A crystal-growth machine lowers its wafer stage on a carriage that slides on two upright posts, in air above the vacuum chamber. Design the post. Heights are from the top face of the base flange.

- Base: a hole tapped M10, 14 mm deep, with a counterbore 23 mm wide and 2 mm deep to locate the post.
- Carriage: a bronze bush, 20 mm bore, 26 mm outside, 110 mm long. Pressing may close its bore by 0.04 mm. Its lower end travels from 50 down to 25 mm, where the post must stop it.
- Top: a sleeve's floor, 3 mm thick, lies on the post at 221 mm, under a 12 mm plate. An M10 x 30 screw comes down through both.
- Load: 450 N downward on the carriage, midway between the posts. A greased Tr12 x 2 screw in a bronze nut moves the carriage. It hangs in the top plate, 72 mm to one side of the line between the posts. Up to 3 N m on its handwheel may drive the carriage against the stops.
- The post must be tightened without marking its running surface.
- Greased; baked at 150 °C.
- 20 a year.

The post has to guide, stop the carriage at 25 mm and carry the top plate, so I make all three from one bar. It is 304L, turned, cross-drilled and ground. Stainless steel needs no coating on the running surface to survive the bakes.

- **Shank:** 19.9 mm, which leaves 0.1 mm in the bush, or 0.06 mm where pressing has closed it. With a friction of 0.1 in the screw's thread, 3 N m drives the carriage onto its stops with 3,000 N mm / (5.5 mm × tan 9.2°), about 3.36 kN. From 72 mm aside, that bends each post with 3.36 kN × 72 mm / 2 = 121 N m. On a section modulus of 774 mm³ this makes 156 MPa, and the pull adds 5 MPa. 304L yields at 170 MPa, so the shank holds, with little to spare.
- **Collar:** 22.97 mm across. Its foot fits the 23 mm counterbore, so the collar and not the thread sets the position. Its top at 25 mm is the stop. The bush lands on a ring of about 100 mm². Each stop takes (3,360 N + 450 N) / 2 = 1,905 N, and 1,905 N / 100 mm² is about 19 MPa, which bronze and 304L bear easily. A grinding wheel cannot leave a sharp corner where the shank meets the collar. On a radius of 0.3 mm the bush would stop 0.1 to 0.2 mm high and wedge. So a groove 2 mm wide and 0.3 mm deep runs round the shank, right above the collar. It leaves 19.3 mm, with a section modulus of 706 mm³. The 121 N m passes into the bush above the groove. What is left there comes from a bush that lands on one edge of the collar: at most 1,905 N × 11.5 mm = 22 N m, which makes 31 MPa.
- **Lower end:** an M10 stud reaching 13 mm below the face, 1 mm less than the tapped depth.
- **Cross hole:** 6 mm, for a tightening bar, 15 mm up. It lies in the collar, where the bush never runs.
- **Upper end:** M10, tapped 18 mm deep. The screw enters 30 − 12 − 3 = 15 mm.

The part in build123d (millimetres):

```python
"""Guide rod."""

from math import copysign
from build123d import *

EDGE = 0.8  # chamfer of turned rims
SLIDE = 0.03  # clearance of a hub on its shaft
RELIEF, TAP_RUN_OUT = 2, 2.5  # in pitches: the groove behind an outside thread, the core hole under a blind one
VENT_PORT = 16.66
AIR_PORT = 9.73
LIFT = 25
LIFT_BELLOWS = 50
GUIDE_D = 20
BRIDGE_Z = 246
GUIDE_PLAY = 0.1
STAINLESS = "stainless steel 304L"
CUT = Mode.SUBTRACT
ALONG_X = Rot(0, 90, 0)
PITCH = {3: 0.5, 4: 0.7, 5: 0.8, 6: 1, 8: 1.25, 10: 1.5, 12: 1.75, 16: 2, AIR_PORT: 0.907, VENT_PORT: 1.337}
PIECES = {}


def listed(entry):
    """Enters a piece in the parts list, under the name of its function."""
    def enter(make):
        folder = make.__name__.removeprefix("make_")
        words = [w.upper().replace("X", "x") if w[-1].isdigit() else w for w in folder.capitalize().split("_")]
        PIECES[" ".join(words)] = entry if "bought" in entry else {"folder": folder, **entry}
        return make
    return enter


def made(material=STAINLESS, finish="stainless", **more):
    return listed({"material": material, "finish": finish, **more})


def thread(is_male, d, start, end, pitch):
    start, end = [list(p) if isinstance(p, tuple) else [0, 0, p] for p in (start, end)]
    return {"male": is_male, "d": d, "pitch": pitch or PITCH[d], "from": start, "to": end}


def male(d, start, end, pitch=None):
    return thread(True, d, start, end, pitch)


def female(d, start, end, pitch=None):
    return thread(False, d, start, end, pitch)


def stud_thread(d, shoulder, tip, pitch=None):
    return male(d, shoulder + copysign(RELIEF * (pitch or PITCH[d]), tip - shoulder), tip, pitch)


def core(d, pitch=None):
    """The drill for a tapped hole."""
    steps = 10 if d <= 13 else 4
    return round(steps * (d - (pitch or PITCH[d]))) / steps


def up(z):
    return Pos(0, 0, z)


def outline(points, plane=Plane.XY):
    area = sum(a[0] * b[1] - b[0] * a[1] for a, b in zip(points, [*points[1:], points[0]]))
    with BuildSketch(plane, mode=Mode.PRIVATE) as sketch:
        Polygon(*(points if area > 0 else points[::-1]), align=None)
    return sketch.sketch


def turn(points, arc=360, mode=Mode.ADD):
    """Feature: a half section of (radius, z), revolved about z."""
    revolve(outline(points, Plane.XZ), Axis.Z, arc, mode=mode)


def boss(d, z0, z1, at=((0, 0),), mode=Mode.ADD):
    """Feature: a cylinder from z0 to z1 at each (x, y)."""
    with Locations(*[(x, y, (z0 + z1) / 2) for x, y in at]):
        Cylinder(d / 2, abs(z1 - z0), mode=mode)


def bore(d, z0, z1, at=((0, 0),)):
    boss(d, z0, z1, at, CUT)


def blind_thread(d, mouth, end, at=((0, 0),), pitch=None):
    """Feature: tapped holes, whose core runs on under the thread."""
    bore(d, mouth, end, at)
    bore(core(d, pitch), mouth, end + copysign(TAP_RUN_OUT * (pitch or PITCH[d]), end - mouth), at)


def stud(d, shoulder, tip, pitch=None):
    """Feature: a threaded end, with a relief at its shoulder and a chamfer at its tip."""
    pitch = pitch or PITCH[d]
    depth, way = round(0.7 * pitch, 1), copysign(1, tip - shoulder)
    root, start = d / 2 - depth, shoulder + way * RELIEF * pitch
    turn([(0, shoulder), (root, shoulder), (root, start), (d / 2, start), (d / 2, tip - way * depth), (root, tip), (0, tip)])


def rim(d, z0, z1, edge=EDGE):
    """Section points of a turned rim with both edges chamfered, from z0 up to z1."""
    return [(d / 2 - edge, z0), (d / 2, z0 + edge), (d / 2, z1 - edge), (d / 2 - edge, z1)]


BASE_T = 22  # thickness of the base flange
SLEEVE_FLOOR = 3
GUIDE_L = BRIDGE_Z - SLEEVE_FLOOR - BASE_T
GUIDE_STUD = 13
TOMMY_D, TOMMY_Z = 6, 15
GUIDE_COLLAR = 23
GUIDE_SUNK = 2
GUIDE_TOP_TAP = 18
GUIDE_GROOVE_W, GUIDE_GROOVE_DEEP = 2, 0.3  # the grinding wheel runs out in it


@made(threads=[stud_thread(10, -GUIDE_SUNK, -GUIDE_STUD), female(10, GUIDE_L - GUIDE_TOP_TAP, GUIDE_L)])
def make_guide_rod():
    with BuildPart() as part:
        stud(10, -GUIDE_SUNK, -GUIDE_STUD)
        boss(GUIDE_COLLAR - SLIDE, -GUIDE_SUNK, LIFT_BELLOWS - LIFT)  # the lift's lower stop
        turn([(0, 0), *rim(GUIDE_D - GUIDE_PLAY, 0, GUIDE_L), (0, GUIDE_L)])
        root, low = (GUIDE_D - GUIDE_PLAY) / 2 - GUIDE_GROOVE_DEEP, LIFT_BELLOWS - LIFT
        high = low + GUIDE_GROOVE_W
        turn([(root, low), (GUIDE_D, low), (GUIDE_D, high), (root, high)], mode=CUT)  # so the bush lands flat on the collar
        blind_thread(10, GUIDE_L, GUIDE_L - GUIDE_TOP_TAP)
        with Locations(up(TOMMY_Z) * ALONG_X):
            bore(TOMMY_D, -GUIDE_D, GUIDE_D)  # for the bar that tightens it
    return part.part


result = make_guide_rod()
```
